A mower's sealed rear housing breathes through a membrane in its back wall. This part keeps hose jets and clippings off the membrane while air still reaches it. Positions are from the rear axle (x, rearward), the centreline (y) and the ground (z).

- Wall: x 154 at z 186, leaning forward 1° toward its foot.
- Membrane: 19 mm self-adhesive disc, rated IP67, on the wall at y 12, z 143.
- Fixing points: two bosses, 8.6 mm across, ending at x 164.2, at y ±32, z 143, for 4.2 mm screws driven from behind.
- Nothing may stand behind x 180 or above z 180.
- Water that gets in must run out.
- Sun, rain and knocks in carrying; 3,000 a year.

Air must get in where a jet cannot aim. I use a shallow ASA cap, injection moulded in a plain two-part mould and parted at its rim. ASA stands the sun.

The cap sits on the two bosses, not on the wall. Its rim lies in one plane at x 154 while the wall leans away, so the gap grows from about 0.3 mm at the top to 1.5 mm at the bottom edge, z 102. Air enters and water leaves there. A jet from behind strikes the cap. One aimed along the wall can slip through the gap and reach the membrane, so as drawn the cap does not keep every jet off. The membrane's face stands it, for the jet meets it at under 3°: at 20 m/s it presses with 1,000 × (20 × sin 3°)² = 1,100 Pa on average, and IP67 stands a metre of water, 9,800 Pa. But it strikes the disc's edge head-on, with up to 1,000 × 20² / 2 = 200,000 Pa, and may peel it off. The housing's wall must therefore get a ring round the membrane, 22 mm across inside, 1.6 mm thick and standing out to x 156. A jet that heads for the membrane comes in between the wall and x 154, so the ring stops it from any side. The ring's inside flares by 3°, so that water runs out. A shallower skirt below the main face carries the cap's bottom edge 41 mm under the membrane's centre.

Walls are 2.8 mm with 3° of draft; round the screw wells they are 2.3 mm with 2°. The screw heads sit in wells 6 mm deep, so nothing catches, and the outer edges are rounded. The cap ends at x 173.

The part in OpenSCAD (millimetres):

```openscad
// Tail cover. It shields the vent from spray and clippings.

$fn = 96;
eps = 0.01;

WALL = 2.8;
DRAFT = 3;
CLEAR = 4.6;
REAR_TAIL = 154;
TAIL_END = 173;
TAIL_HALF = 48;
TAIL_FOOT = 120;
TAIL_TOP = 170;
TAIL_SEAT = 167;
TAIL_SKIRT = [40, 102, 159];  // half width, foot, end
TAIL_SCREWS = [[-32, 143], [32, 143]];

half = TAIL_SKIRT[0];
foot = TAIL_SKIRT[1];
end = TAIL_SKIRT[2];

// Rounded rectangles: u0, u1, v0, v1, corner radius
face = [-TAIL_HALF, TAIL_HALF, TAIL_FOOT, TAIL_TOP, 9];
skirt = [-half, half, foot, TAIL_FOOT + 14, 6];

// A tapered round post, r at its foot; edge rounds its far rim, under extends it below the foot.
module corner_post(r, length, draft, edge, under) {
    steps = edge > 0 ? 24 : 0;
    rc = r - (length - edge) * tan(draft) - edge / cos(draft);
    zc = length - edge;
    rim = [for (i = [0:steps])
        let (a = draft + (90 - draft) * i / max(steps, 1))
        [rc + edge * cos(a), zc + edge * sin(a)]];
    rotate_extrude()
        polygon(concat(
            [[0, -under], [r + under * tan(draft), -under]],
            rim,
            [[0, length]]
        ));
}

// A rounded rectangle drawn from one height to another, narrowing on the way; edge rounds its far rim.
module drafted(box, start, end, draft = DRAFT, grow = 0, edge = 0, under = 0) {
    r = box[4];
    hull()
        for (u = [box[0] + r, box[1] - r], v = [box[2] + r, box[3] - r])
            translate([u, v, start])
                corner_post(r + grow, end - start, draft, edge, under);
}

// Round bosses or core pins that are d across at start, and narrow toward end.
module pegs(spots, d, start, end, draft = 0) {
    length = end - start;
    for (spot = spots)
        translate([spot[0], spot[1], start])
            cylinder(r1 = d / 2, r2 = d / 2 - length * tan(draft), h = length);
}

module cover() {
    difference() {
        union() {
            drafted(face, REAR_TAIL, TAIL_END, edge = 4.5);
            drafted(skirt, REAR_TAIL, end, edge = 2);
        }

        // Hollow, with the screw bosses left standing
        difference() {
            drafted(face, REAR_TAIL, TAIL_END - WALL, grow = -WALL, edge = 1.7, under = eps);
            pegs(TAIL_SCREWS, 13.5, TAIL_SEAT - WALL, TAIL_END, -2);
        }
        drafted(skirt, REAR_TAIL, end - WALL, grow = -WALL, under = eps);

        // Screw head recesses and clearance holes
        pegs(TAIL_SCREWS, 9, TAIL_SEAT, TAIL_END + eps, -2);
        pegs(TAIL_SCREWS, CLEAR, REAR_TAIL, TAIL_SEAT + eps);
    }
}

// Drawn in the YZ plane, rising along +X
rotate([90, 0, 90])
    cover();
```
